- Drives or holds the elbow belt in a wafer robot's shoulder; 300 a year.
- Datum: the end face of the upright shaft that carries it; mm, up positive.
- Shaft: 29.5 across at its end, 13 bore, six M4 threads on a 21.3 circle. A hose liner, 12.85 across, comes up through the bore; its 15 mm collar lies in the shaft's end and must be kept down.
- Belt: T5, 10 wide, from 5.5 to 15.5; its other pulley has 35 teeth and must turn twice as far. Each run is tensioned to 90 N.
- Separate guide rings, 104 bore and 1 thick, sit at 4 to 5 and 16 to 17.
- Torque: 9 N m peak, reversing.
- Room: 133 across; bolt heads up to −3.25 on a 62 circle; a lid at 27.
- A 4 mm hose must bend from the bore out to the side under the lid.

Twice 35 teeth makes 70, a pitch diameter of 111.4 mm. At 9 N m the belt force is 162 N, so the slack run keeps 9 N of its tension.

The hose decides the shape. A solid pulley would leave 10 mm under the lid. I dish it to 96 mm across, down to a 4 mm web, which leaves 23 mm for the bend. Some 5.5 mm of rim remains under the tooth grooves.

It is turned from 7075, light and hard enough for teeth. Screw holes and teeth are cut in one set-up. The grooves are shaped for zero backlash, since the drive reverses.

Below, a 40 mm boss, 2 mm deep, fits over the shaft's end and stays inside the ring of bolt heads. The web's 13 mm hole passes the liner but holds its collar down. The steps for the guide rings are 104.09 mm, a shrink fit, so the teeth can be milled straight through before the rings go on.

The model, in build123d:

```python
"""Shoulder pulley. Dished, so that the hose can bend out of the shaft under the cap."""

import math
from functools import cache
from build123d import *

UP = (0, 0, 1)
RIGHT = (1, 0, 0)
CLEAR = {3: 3.4, 4: 4.5, 5: 5.5, 6: 6.6}
SHRUNK = 0.09
LEAD_IN = 0.4
SPIGOT_H = 2


def polar(r, degrees, centre=(0, 0)):
    return centre[0] + r * math.cos(math.radians(degrees)), centre[1] + r * math.sin(math.radians(degrees))


def circle_of(d, count, start=0, centre=(0, 0)):
    return [polar(d / 2, start + 360 * k / count, centre) for k in range(count)]


LINK = 190
SHAFT_D = 30
SHAFT_BORE = 13
SHAFT_END_D = 29.5
SHAFT_TOP = 787
SHAFT_SCREWS = circle_of(21.3, 6)
T5, BELT_BACK, BELT_LAND, BELT_TOOTH = 5, 0.58, 0.42, ((1.325, 0), (0.888, 1.2))  # half a tooth: along, deep
GROOVE_W, GROOVE_FLANK, GROOVE_R, TIP_R = 2 * BELT_TOOTH[0][0], 20, 1, 0.4  # zero-backlash groove for a DIN 7721 belt, its floor drilled round
SHOULDER_TEETH = 70
ELBOW_TEETH = 35
SMALL, IDLER, LARGE = range(3)  # the wheels of a belt
ARM_BELT = (ELBOW_TEETH, SHOULDER_TEETH, 130)
ARM_BELT_Z = 792.5
ARM_BELT_W = 10
PULLEY_WEB = 4
PULLEY_RIM = 96
PULLEY_H = 17
PULLEY_STEP = 104
ROLLER_D, ROLLER_Y = 30, 101  # the upper arm's idler runs on the belt's back: the least size for T5 with steel cords, and its place from the elbow
IDLER_TEETH, IDLER_Y = 17, 85  # the forearm's runs inside the loop
LOW = (Align.CENTER, Align.CENTER, Align.MIN)
CUT = Mode.SUBTRACT


def facing(point, way):
    """A place whose z axis looks along way."""
    return Location(Plane(origin=point, x_dir=RIGHT if abs(way[2]) == 1 else Vector(UP).cross(Vector(way)), z_dir=way))


def on_z(points, z, way=UP, about=(0, 0)):
    return [facing((x + about[0], y + about[1], z), way) for x, y in points]


def disc(d, z0, z1, at=((0, 0),), mode=Mode.ADD):
    with Locations(*on_z(at, z0)):
        Cylinder(d / 2, z1 - z0, align=LOW, mode=mode)


def bore(d, z0, z1, at=((0, 0),)):
    disc(d, z0, z1, at, CUT)


def break_rims(part, rims, size=LEAD_IN, about=(0, 0)):
    """Chamfers the round edges about an upright axis that are given as (diameter, height)."""
    rounds = part.edges().filter_by(GeomType.CIRCLE)
    chamfer([e for e in rounds for d, z in rims if abs(2 * e.radius - d) < 0.15 and (e.arc_center - Vector(*about, z)).length < 0.01], size)


def pitch_radius(teeth):
    return teeth * T5 / (2 * math.pi)


def belt_course(wheels):
    """For wheels (centre, radius; negative on the belt's back): centre, radius, heading on arrival, wrap angle and the straight that follows."""
    runs = []
    for (a, ra), (b, rb) in zip(wheels, wheels[1:] + wheels[:1]):
        lean = math.asin((rb - ra) / math.dist(a, b))
        runs.append((math.atan2(b[1] - a[1], b[0] - a[0]) - lean, math.dist(a, b) * math.cos(lean)))
    return [(c, r, runs[k - 1][0], (math.copysign(1, r) * (runs[k][0] - runs[k - 1][0])) % math.tau, runs[k][1]) for k, (c, r) in enumerate(wheels)]


@cache
def taut_course(belt):
    """The course with the idler pressed against the belt until it is taut."""
    small, large = pitch_radius(belt[0]), pitch_radius(belt[1])
    y, idler = (ROLLER_Y, -ROLLER_D / 2 - BELT_BACK) if belt == ARM_BELT else (IDLER_Y, pitch_radius(IDLER_TEETH))
    touching, low, high = small + (large - small) * y / LINK - idler, 2, large
    for _ in range(40):
        push = (low + high) / 2
        course = belt_course([((0, 0), small), ((touching + math.copysign(push, idler), y), idler), ((0, LINK), large)])
        low, high = (low, push) if sum(abs(r) * wrap + run for _, r, _, wrap, run in course) > belt[2] * T5 else (push, high)
    return course


def pulley_teeth(belt, wheel, z):
    """The toothed section of one of a belt's wheels, its grooves in step with the belt."""
    teeth, course = (belt[0], IDLER_TEETH, belt[1])[wheel], taut_course(belt)
    before = sum(abs(r) * wrap + run for _, r, _, wrap, run in course[:wheel])
    _, r, heading, _, _ = course[wheel]
    first = math.degrees(heading + (T5 / 2 - before) % T5 / r) - 90
    apex = (r - BELT_LAND - GROOVE_W / 2 / math.tan(math.radians(GROOVE_FLANK)), 0)
    with BuildSketch() as groove:
        Polygon(apex, polar(T5, -GROOVE_FLANK, apex), polar(T5, GROOVE_FLANK, apex), align=None)
        fillet(groove.vertices().sort_by(Axis.X)[0], GROOVE_R)
    with BuildSketch(Plane.XY.offset(z)) as section:
        with Locations(Rot(0, 0, first)):
            Circle(r - BELT_LAND)
        with PolarLocations(0, teeth, first):
            add(groove.sketch, mode=CUT)
        fillet([v for v in section.vertices() if math.hypot(v.X, v.Y) > r - BELT_LAND - TIP_R], TIP_R)
    return section.sketch


with BuildPart() as pulley:
    disc(PULLEY_STEP + SHRUNK, 0, PULLEY_H)
    disc(SHAFT_D + 10, -SPIGOT_H, 0)
    break_rims(pulley, [(PULLEY_STEP, 0)])
    extrude(pulley_teeth(ARM_BELT, LARGE, ARM_BELT_Z - 0.5 - SHAFT_TOP), amount=ARM_BELT_W + 1)
    bore(PULLEY_RIM, PULLEY_WEB, PULLEY_H)
    bore(SHAFT_END_D, -SPIGOT_H, 0)
    bore(SHAFT_BORE, 0, PULLEY_WEB)
    break_rims(pulley, [(SHAFT_BORE, PULLEY_WEB), (PULLEY_RIM, PULLEY_H)], 0.6)
    bore(CLEAR[4], 0, PULLEY_WEB, SHAFT_SCREWS)

result = pulley.part
```
